Five cables leave an encoder chamber through a duct in a cast wall. We need something that closes the duct against dust and grips the cables, so that a tug below doesn't reach the connectors above.

The duct is 60 x 16 mm with 4 mm corner radii. From its centre, the cables lie in one row along the long side:

| Place | Diameter |
|---|---|
| −19 | 3 |
| −10 | 6 |
| 1 | 6.5 |
| 11 | 4.5 |
| 20 | 4.5 |

The cables are already laid, with connectors on their ends, when this part goes in, and it must come out again for service. They don't move in use. Room temperature, dry, 30 pieces a year.

Thirty pieces a year don't pay for a rubber mould. A flat shape can be laser-cut from EPDM sheet, which is soft enough to seal a cast surface and to be pushed in by hand.

The sheet is 4 mm thick. The outline is 63 x 19 mm, 1.5 mm larger than the duct on every side, so the rubber is squeezed all round and stays put without fasteners. Its corners grow to 5.5 mm radius to match.

The holes equal the cables' diameters. Once the outline is pressed into the duct, the squeeze closes them on the jackets and gives the grip. At least 4.5 mm of rubber stays between neighbouring holes.

Since the connectors can't pass through, a 0.6 mm slit runs from each hole to the same long edge. The grommet is opened, slipped round the cables and pushed into the duct, which closes the slits. The slits also make each hole part of the outline, so it is all one cut.

CAD program (FreeCAD, mm):

```python
"""Duct grommet. Grips the cables under the encoder chamber, and keeps dust from the encoder. It is slit, and goes round them once they are laid."""

import FreeCAD as App
import Part
from FreeCAD import Vector

CORE_EDGE_R = 4
DUCT_W, DUCT_T = 60, 16  # the duct's long and short sides
DUCT_CABLES = {"spin lock": (-19, 3), "spin motor": (-10, 6), "user": (1, 6.5), "spin encoder": (11, 4.5), "tilt encoder": (20, 4.5)}  # place along the duct's long side, from its centre, and diameter
GROMMET_T = 4
GROMMET_SQUEEZE = 1.5
GROMMET_SLIT = 0.6

width = DUCT_W + 2 * GROMMET_SQUEEZE
depth = DUCT_T + 2 * GROMMET_SQUEEZE

grommet = Part.makeBox(width, depth, GROMMET_T, Vector(-width / 2, -depth / 2, 0))
corners = [e for e in grommet.Edges if e.BoundBox.ZLength > GROMMET_T / 2]
grommet = grommet.makeFillet(CORE_EDGE_R + GROMMET_SQUEEZE, corners)

for x, d in DUCT_CABLES.values():
    hole = Part.makeCylinder(d / 2, GROMMET_T, Vector(x, 0, 0))
    hole.rotate(Vector(x, 0, 0), Vector(0, 0, 1), 90)  # the seam falls in the slit
    slit = Part.makeBox(GROMMET_SLIT, DUCT_T, GROMMET_T, Vector(x - GROMMET_SLIT / 2, 0, 0))
    grommet = grommet.cut(hole).cut(slit)

result = grommet
Part.show(result)
```
